- This spring passes 30 A between a 4.0 mm round pin and a copper socket, for 25 years outdoors.
- Datum: the mouth end of its room in the socket; depths run inward.
- Room: a 5.0 mm bore, 6.6 mm long, between a curled rim with a 4.4 mm hole and a step with a 4.3 mm hole.
- Pin: enters from the mouth with a rounded tip 1.4 mm long. Its full diameter reaches 6 mm deep, and may draw back 0.4 mm in use.
- The contact points should wipe along at least 3.5 mm of full-diameter pin.
- Resistance of the whole pair: 0.5 milliohm at most.
- It must keep its pressure when warm.
- It goes in from the mouth before the rim is curled.
- Quantity: 200,000 a year.

Many small springs in parallel share the current, so the band is strip rolled into an octagon with a gap in one side and a leaf in each of the other seven. Flat sides let the leaves bend as plain cantilevers. The rounded corners, about 5.07 mm across when free, press on the socket's bore and pass the current on.

Each leaf is 3.2 mm long, 0.85 mm wide and 0.25 mm thick, and leans in by 5°. The pin lifts it 0.16 mm: 3EIδ/L³ gives about 2 N, and 1.5Etδ/L² about 750 MPa. Mill-hardened beryllium copper takes that and holds its pressure when warm. Phosphor bronze would be near yield.

The leaves are rooted deep and touch the pin near the mouth, about 1.8 mm in. That gives 4.2 mm of wipe, or 3.8 mm with the pin drawn back. Their toes turn outward to lead the tip in.

A progressive die stamps and folds it; tin plating follows.

The leaves need room to spring: in a window just as wide as its leaf, 0.85 mm, the leaf would stay joined to the band along its sides for 2.9 of its 3.2 mm. So the windows are 1.35 mm wide and run on past the toes. That leaves a slot of at least 0.25 mm, as wide as the strip is thick, beside and ahead of each leaf, and still fits the 1.37 mm flats between the rounded corners.

The part in CadQuery (millimetres):

```python
"""Contact band. Drawn free, 0.07 over the socket's bore. The mate's pin spreads seven leaves by 0.16, at 2.2 N each; their toes turn out to lead it in."""

import cadquery as cq

BAND_SIDES, BAND_AF, BAND_T, BAND_R, BAND_L, BAND_GAP = 8, 4.3, 0.25, 0.5, 6.5, 0.6
LEAF_ROOT, LEAF_L, LEAF_W, LEAF_RISE, TOE_L, TOE_TURN = 4.9, 3.2, 0.85, 5, 0.7, 14
SLOT = 0.25  # beside and ahead of each leaf, so that it springs free of the band

leaf = (
    cq.Workplane("XZ")
    .moveTo(BAND_AF / 2, LEAF_ROOT)
    .polarLine(LEAF_L, -90 - LEAF_RISE)
    .polarLine(TOE_L, -90 + TOE_TURN - LEAF_RISE)
    .line(BAND_T, 0)
    .polarLine(TOE_L, 90 + TOE_TURN - LEAF_RISE)
    .polarLine(LEAF_L, 90 - LEAF_RISE)
    .close()
    .extrude(LEAF_W / 2, both=True)
)
window = cq.Workplane("XY", origin=(BAND_AF / 2, 0, LEAF_ROOT - LEAF_L - TOE_L - SLOT)).box(
    4 * BAND_T, LEAF_W + 2 * SLOT, LEAF_L + TOE_L + SLOT, centered=(True, True, False)
)

bore = (
    cq.Workplane("XY")
    .polygon(BAND_SIDES, BAND_AF, circumscribed=True)
    .extrude(BAND_L)
    .edges("|Z")
    .fillet(BAND_R)
)
gap = cq.Workplane("XY").box(BAND_AF, BAND_GAP, BAND_L, centered=(False, True, False))
band = (
    cq.Workplane("XY")
    .polygon(BAND_SIDES, BAND_AF + 2 * BAND_T, circumscribed=True)
    .extrude(BAND_L)
    .edges("|Z")
    .fillet(BAND_R + BAND_T)
    .cut(bore)
    .cut(gap)
)
for k in range(1, BAND_SIDES):
    turn = k * 360 / BAND_SIDES
    band = band.cut(window.rotate((0, 0, 0), (0, 0, 1), turn))
    band = band.union(leaf.rotate((0, 0, 0), (0, 0, 1), turn))

result = band
```
